A hollow reducer is driven from a motor beside it, through one pair of spur gears in a greased chamber. Design the larger gear, which turns the reducer's input.

- The input ends in a hub 104 mm across, with six M5 threads, 12 mm deep, on an 86 mm circle. The hub's end face is the datum.
- Behind that face the chamber is 27 mm deep. In front of it, 6 mm of hub stand clear of the reducer.
- A tube 65 mm across passes through the middle and turns at another speed.
- The motor's pinion has 24 teeth of module 2 and a 20 mm face. Its axis is 102 mm away, and its teeth run from 3 mm in front of the datum to 17 mm behind it.
- Peak torque at the hub is 74 N m, speed up to 1,200 rpm, both ways.
- Three per machine: 75 a year.

At 102 mm centres and module 2 the pair has 102 teeth, so this gear has 78 and a ratio of 3.25. The peak tooth force is 74 / 0.078 = 950 N. On a face of 18 mm that gives about 60 MPa at the root, which tempered 42CrMo4 carries without hardening after the teeth are cut. The pinion is 2 mm wider, which allows for axial error.

I turn it from hollow bar, hob it and drill it. A recess 2 mm deep fits over the hub with 0.04 mm of play and centres the teeth; the screws only clamp. The rest of the bore is 70 mm, 2.5 mm clear of the tube all round.

Six M5 screws pass through 16 mm of gear. With their heads it takes 21 mm of the chamber's 27.

The part in CadQuery (millimetres):

```python
"""Centre gear. z = 0 is the rim of the recess; the hub's end face, the datum, lies at z = 2, and +z points into the chamber."""

import math
import cadquery as cq

slip = 0.04
hub = 104
module, teeth, width, backlash = 2, 78, 18, 0.1
pitch_d = module * teeth
tip_d = pitch_d + 2 * module
gear_pcd, gear_n, gear_bore, gear_step = 86, 6, 70, 2
clearance = 5.5  # M5
chamfer = 0.5


def gear_outline():
    """Involute teeth of 20 degrees, one of them on +x."""
    pitch = pitch_d / 2
    base, root, tip = pitch * math.cos(math.radians(20)), pitch - 1.25 * module, tip_d / 2

    def involute(r):
        a = math.acos(base / r)
        return math.tan(a) - a

    def at(r, side, k):
        half = (math.pi * module / 2 - backlash) / pitch_d + involute(pitch) - involute(r)
        a = 2 * math.pi * k / teeth + side * half
        return r * math.cos(a), r * math.sin(a)

    middle = (root + tip) / 2
    outline = cq.Workplane("XY").moveTo(*at(root, -1, 0))
    for k in range(teeth):
        if k > 0:
            outline = outline.lineTo(*at(root, -1, k))
        outline = (
            outline.threePointArc(at(middle, -1, k), at(tip, -1, k))
            .threePointArc(at(tip, 0, k), at(tip, 1, k))
            .threePointArc(at(middle, 1, k), at(root, 1, k))
        )
    return outline.close()


# (radius, z) corners of the turned section
recess_r, tip_r, bore_r = (hub + slip) / 2, tip_d / 2, gear_bore / 2
section = [
    (recess_r, chamfer),
    (recess_r + chamfer, 0),
    (tip_r - chamfer, 0),
    (tip_r, chamfer),
    (tip_r, width - chamfer),
    (tip_r - chamfer, width),
    (bore_r + chamfer, width),
    (bore_r, width - chamfer),
    (bore_r, gear_step + chamfer),
    (bore_r + chamfer, gear_step),
    (recess_r, gear_step),
]
blank = cq.Workplane("XZ").polyline(section).close().revolve(360, (0, 0), (0, 1))

gaps = gear_outline().moveTo(0, 0).circle(tip_d / 2 + 1).extrude(width)

holes = (
    cq.Workplane("XY")
    .polarArray(gear_pcd / 2, 180 / gear_n, 360, gear_n)
    .circle(clearance / 2)
    .extrude(width)
)

result = blank.cut(gaps).cut(holes)
```
